This shelf carries the power electronics of a delivery robot and holds the tops of its wheel springs; places are from the robot's vertical axis. It lies between M8 posts at 125 to each side and 105 ahead and behind, and two M6 guide rods hang from it at 157 to each side and 68 behind, each pushing up with as much as 170 N. On top go two motor drivers (M4, 112 apart lengthwise, centred 150 to each side and 15 ahead), a converter (M4, 78 apart across, 92 ahead) and a switchgear rail (M4, 188 apart across, 36 behind). Leads with plugs of up to 22 x 14 mm must pass, a 180 x 100 battery centred 145 behind is lifted out upward, and the skirt is lowered over everything through a 490 mm opening. Yearly volume is 150.

A round plate uses the space best. I make it 450 mm across, so the skirt's opening passes with 20 mm all round. It is 3 mm 5052 aluminium, laser-cut flat.

The springs decide the thickness. A rod is 49 mm from the nearest post, so 170 N make 8.3 N m. If a strip 80 mm wide carries that, it sees about 70 N/mm², well under this sheet's yield of roughly 190.

A notch 200 mm wide, open to the back, lets the battery up with 10 mm on each side. Its corners have a 10 mm radius, so that no crack starts there.

Three millimetres of aluminium give an M4 thread only four turns. The eight equipment screws therefore go into self-clinching nuts, pressed in from below, and nobody has to hold a nut under the deck. Three 40 mm holes take grommets with a 34 mm bore, which passes the largest plug even cornerwise.

CAD program (build123d, mm):

```python
"""Middle deck."""

from build123d import *

POST_X = 125
POST_Y = 105
MID_T = 3
MID_R = 225
MID_NOTCH = (200, 84)
DECK_GROMMET = 40
CLINCH = (5.4, 7.9, 2)  # self-clinching nut M4: hole, body, height
MID_GROMMETS = ((0, -150), (88, -45), (-88, -45))
ROD_X = 157
ROD_Y = 68
DRIVER_AT = (150, -15)
DRIVER_PITCH = 112
CONVERTER_Y = -92
CONVERTER_PITCH = 78
RAIL_Y = 36
RAIL_PITCH = 188
SIDES = (1, -1)  # left, right


def grid(pitch):
    return [(sx * pitch[0] / 2, sy * pitch[1] / 2) for sx in SIDES for sy in SIDES]


def drilled(*patterns):
    """Round holes as a sketch. A pattern is a diameter and its points."""
    with BuildSketch() as holes:
        for d, points in patterns:
            with Locations(*points):
                Circle(d / 2)
    return holes.sketch


def posts():
    return grid((2 * POST_X, 2 * POST_Y))


def rods():
    return [(side * ROD_X, ROD_Y) for side in SIDES]


def deck_screws():
    """Where drivers, converter and rail are screwed to the middle deck."""
    drivers = [(x, DRIVER_AT[1] + y) for x, y in grid((2 * DRIVER_AT[0], DRIVER_PITCH))]
    return drivers + [(side * pitch / 2, y) for pitch, y in ((CONVERTER_PITCH, CONVERTER_Y), (RAIL_PITCH, RAIL_Y)) for side in SIDES]


with BuildPart() as deck:
    with BuildSketch() as outline:
        Circle(MID_R)
        with Locations((0, MID_NOTCH[1])):  # the battery is lifted out here
            Rectangle(MID_NOTCH[0], MID_R, align=(Align.CENTER, Align.MIN), mode=Mode.SUBTRACT)
        fillet([v for v in outline.vertices() if v.Y > 1], 10)
        add(drilled((9, posts()), (6.6, rods()), (DECK_GROMMET, MID_GROMMETS), (CLINCH[0], deck_screws())), mode=Mode.SUBTRACT)
    extrude(amount=MID_T)

result = deck.part
```
